This plate holds a phone's nest blocks and clamp on the left table, and is swapped whole. Coordinates are (x, y): x outward from the machine's centreline, y rearward. Its top is level with the nests' feet; its underside is 10 mm lower, on two supports.

- Supports at y = 64 and 179: 5 mm dowels at x = 210; M5 threads at x = 147 and 188.
- Nest blocks, M3 from above: (174 and 202, 46.5), (174 and 202, 197.9), (151, 76.5), (151, 90.5), (151, 117.5), (151, 131.5). Those at the ends reach y = 41 and 203.4 and hide the thread at (188, 179).
- Air cylinder below: M4 at (190, 88 and 120), from above.
- Jaw carrier: sweeps inward to x = 222, between y = 74 and 134.
- Phone sensor: M3 at (179, 93); 7 mm cable grommet hole at (208, 143).

It carries 100 N; the clamp pushes 60 N. Other phones will follow. Yearly: 200.

The supports and the nests' feet leave exactly 10 mm, so this is a 10 mm plate, milled from 6061-T6 and tumbled to take the edges off for the hands that swap it. It covers 98 x 164.5 mm.

Two dowel holes of 5.02 mm bring it back to its place. Three sunk M5 screws hold it, at the threads that the nest blocks leave accessible.

A notch in the outer edge lets the jaw carrier through, 2 mm clear at the end of its stroke and 6 mm at each side. The plate is most stressed there: 90 mm wide, about 80 mm less a slot and a screw hole. With 100 N midway between supports 115 mm apart, the stress is 2,875 / (80 x 10² / 6) = 2 MPa.

The nests' and sensor's M3 holes are tapped through, and so is a spare one at (136, 60). Two 6.5 mm slots take stops for other phones.

The part in CadQuery (millimetres):

```python
"""Fixture plate left. The origin is on its top, at the inner front corner, which is (130, 40) in the brief; here x runs inward, so the plate lies at negative x."""

import cadquery as cq

JAW_STROKE = 10
CLEAR = {4: 4.5, 5: 5.5}
BORE = {5: (10, 5.5)}
DOWEL_SLIP = 5.02
LEAD_HOLE = 7
TABLE_L = 125
TABLE_Y = 121.5
FIXTURE_X, FIXTURE_Y, FIXTURE_T = (130, 228), (40, 204.5), 10
RISER_T = 10
FIXTURE_SCREW_X, FIXTURE_DOWEL_X = (147, 188), 210  # three screws that the nests leave free, and two dowels: a fixture comes off whole
NEST_WALL = 11
POCKET_L = 140.4
END_NEST_X = 188
END_NEST_SCREW = 14
FRONT_NEST_Y = 41
REAR_NEST_Y = FRONT_NEST_Y + POCKET_L + 2 * NEST_WALL
SIDE_NEST_X = 144
SIDE_NEST_Y = (83.5, 124.5)
SIDE_NEST_WALL = 14
SIDE_NEST_SCREW = 7
JAW_Y = 104
CARRIER_X = 240
CARRIER_T = 8
CARRIER_L = 60
CYLINDER_SCREW = (190, 16)
PRESENCE_AT, PRESENCE_HOLE = (179, 93), (208, 143)


def around(middle, value):
    return (middle - value, middle + value)


def grid(us, vs):
    return [(u, v) for u in us for v in vs]


def local(points):
    """Points of the brief, in the frame of the plate."""
    return [(FIXTURE_X[0] - x, y - FIXTURE_Y[0]) for x, y in points]


RISER_Y = around(TABLE_Y, (TABLE_L - RISER_T) / 2)
RISER_DOWELS = grid([FIXTURE_DOWEL_X], RISER_Y)
FIXTURE_HOLES = grid(FIXTURE_SCREW_X, RISER_Y[:1]) + [(FIXTURE_SCREW_X[0], RISER_Y[1])]
END_NEST_HOLES = grid(around(END_NEST_X, END_NEST_SCREW), (FRONT_NEST_Y + NEST_WALL / 2, REAR_NEST_Y - NEST_WALL / 2))
SIDE_NEST_HOLES = [
    (SIDE_NEST_X + SIDE_NEST_WALL / 2, y) for middle in SIDE_NEST_Y for y in around(middle, SIDE_NEST_SCREW)
]
CYLINDER_HOLES = grid([CYLINDER_SCREW[0]], around(JAW_Y, CYLINDER_SCREW[1]))

(inner, outer), (front, rear), notch = FIXTURE_X, FIXTURE_Y, CARRIER_X - CARRIER_T - JAW_STROKE - 2
gap = around(JAW_Y, CARRIER_L / 2 + 6)

plate = (
    cq.Workplane("XY")
    .polyline(local([
        (inner, front), (outer, front), (outer, gap[0]), (notch, gap[0]),
        (notch, gap[1]), (outer, gap[1]), (outer, rear), (inner, rear),
    ]))
    .close()
    .extrude(-FIXTURE_T)
)

# the notch's inner corners, its mouth, and the plate's own corners
plate = plate.edges("|Z").edges(">>X[1]").fillet(5.5)
plate = plate.edges("|Z").edges("<X").edges("not (<Y or >Y)").fillet(1)
plate = plate.edges("|Z").edges("<Y or >Y").fillet(2)

# slots for other phones' stops
plate = (
    plate
    .pushPoints(local([(END_NEST_X, 160)])).slot2D(40, 6.5).cutBlind(-FIXTURE_T)
    .pushPoints(local([(177, 135)])).slot2D(32, 6.5, 90).cutBlind(-FIXTURE_T)
)

plate = (
    plate
    .pushPoints(local(FIXTURE_HOLES)).cboreHole(CLEAR[5], *BORE[5])
    .pushPoints(local(RISER_DOWELS)).hole(DOWEL_SLIP)
    .pushPoints(local(END_NEST_HOLES + SIDE_NEST_HOLES)).hole(3)
    .pushPoints(local(CYLINDER_HOLES)).hole(CLEAR[4])
    .pushPoints(local([PRESENCE_AT, (inner + 6, front + 20)])).hole(3)
    .pushPoints(local([PRESENCE_HOLE])).hole(LEAD_HOLE)
)

result = plate
```
